The upright pin on which a cart's caster fork swivels. Heights are from the top of the fork's crown plate.

- Crown: steel plate 25 thick, bore 80 H7 with a 2 mm chamfer. The pin is fixed in it for good; up to 15 mm may stand out below.
- Two tapered roller bearings of 70 mm bore, with 2 mm corner chamfers. The lower one stands on the pin at +14; the upper one's outer face is at +125.
- A self-locking nut M70 x 2, 12 thick, sets them from above.
- A seal lip runs on a 90 mm diameter between the crown and the lower bearing.
- A cap closes the space at +142.
- Load: 41 kN upward and a bending moment of 6.2 kN m, which always bends the pin to the same side, as the pin turns with the fork.
- 240 a year.

Bending rules this pin. At the 70 mm bearing seat 6.2 kN m gives 184 MPa, and it comes back with every load that the cart takes up, so I use tempered 42CrMo4 and look after the shoulders. Both have ground radii of 1.5 mm, which the 2 mm chamfers of crown and bearing clear.

A 90 mm collar between crown and bearing does three jobs: it bears on the crown, carries the lower bearing and gives the seal its track. Below it an 80 mm spigot is pressed into the crown with 0.08 mm of interference. It stands out 12 mm underneath for a weld all round. This steel hardens beside a weld, so the pin is preheated.

The thread starts behind a run-out groove at the top of the upper bearing's seat, where the bending has gone. The pin ends at +139, through the nut and under the cap.

The part in OpenSCAD (millimetres):

```openscad
// Kingpin. Pressed into the crown down to its collar, which carries the load and
// the seal, and welded round its foot. Both shoulders bear the 6.2 kN m, and have
// ground radii. Heights here are from the floor: the crown's top is at z = 340.

$fn = 96;

BEARING_33014 = [70, 110, 31];
KM14 = [70, 92, 12];
CROWN_Z = 315;
CROWN_T = 25;
KINGPIN_SEAT = 80;
KINGPIN_R = 1.5;
CROWN_TOP = CROWN_Z + CROWN_T;
LOWER_BEARING_Z = 354;
UPPER_BEARING_Z = 465;
KINGPIN_TOP = 479;
RELIEF_W = 4;
RELIEF_DEEP = 1.6;

KINGPIN_D = BEARING_33014[0] + 0.01;  // k5
KINGPIN_THREAD = UPPER_BEARING_Z - 1;
KINGPIN_SPIGOT = KINGPIN_SEAT + 0.08;
KINGPIN_COLLAR = 90;
KINGPIN_FOOT = CROWN_Z - 12;
EDGE_CHAMFER = 1;
THREAD_CHAMFER = 1.5;

thread = KM14[0];

// Points on an arc about (x, z), from angle a to angle b.
function arc(x, z, r, a, b, steps = 12) =
    [for (i = [0:steps]) let (t = a + (b - a) * i / steps) [x + r * cos(t), z + r * sin(t)]];

// A thread's run-out groove, from z upward.
function relief(d, z) =
    [[d / 2 - RELIEF_DEEP, z], [d / 2 - RELIEF_DEEP, z + RELIEF_W]];

// The half section, from (radius, z) corners.
module half_section() {
    polygon(concat(
        [[0, KINGPIN_FOOT],
         [KINGPIN_SPIGOT / 2 - EDGE_CHAMFER, KINGPIN_FOOT],
         [KINGPIN_SPIGOT / 2, KINGPIN_FOOT + EDGE_CHAMFER]],
        arc(KINGPIN_SPIGOT / 2 + KINGPIN_R, CROWN_TOP - KINGPIN_R, KINGPIN_R, 180, 90),
        [[KINGPIN_COLLAR / 2, CROWN_TOP],
         [KINGPIN_COLLAR / 2, LOWER_BEARING_Z - EDGE_CHAMFER],
         [KINGPIN_COLLAR / 2 - EDGE_CHAMFER, LOWER_BEARING_Z]],
        arc(KINGPIN_D / 2 + KINGPIN_R, LOWER_BEARING_Z + KINGPIN_R, KINGPIN_R, 270, 180),
        [[KINGPIN_D / 2, KINGPIN_THREAD - RELIEF_W]],
        relief(thread, KINGPIN_THREAD - RELIEF_W),
        [[thread / 2, KINGPIN_THREAD],
         [thread / 2, KINGPIN_TOP - THREAD_CHAMFER],
         [thread / 2 - THREAD_CHAMFER, KINGPIN_TOP],
         [0, KINGPIN_TOP]]
    ));
}

rotate_extrude() half_section();
```
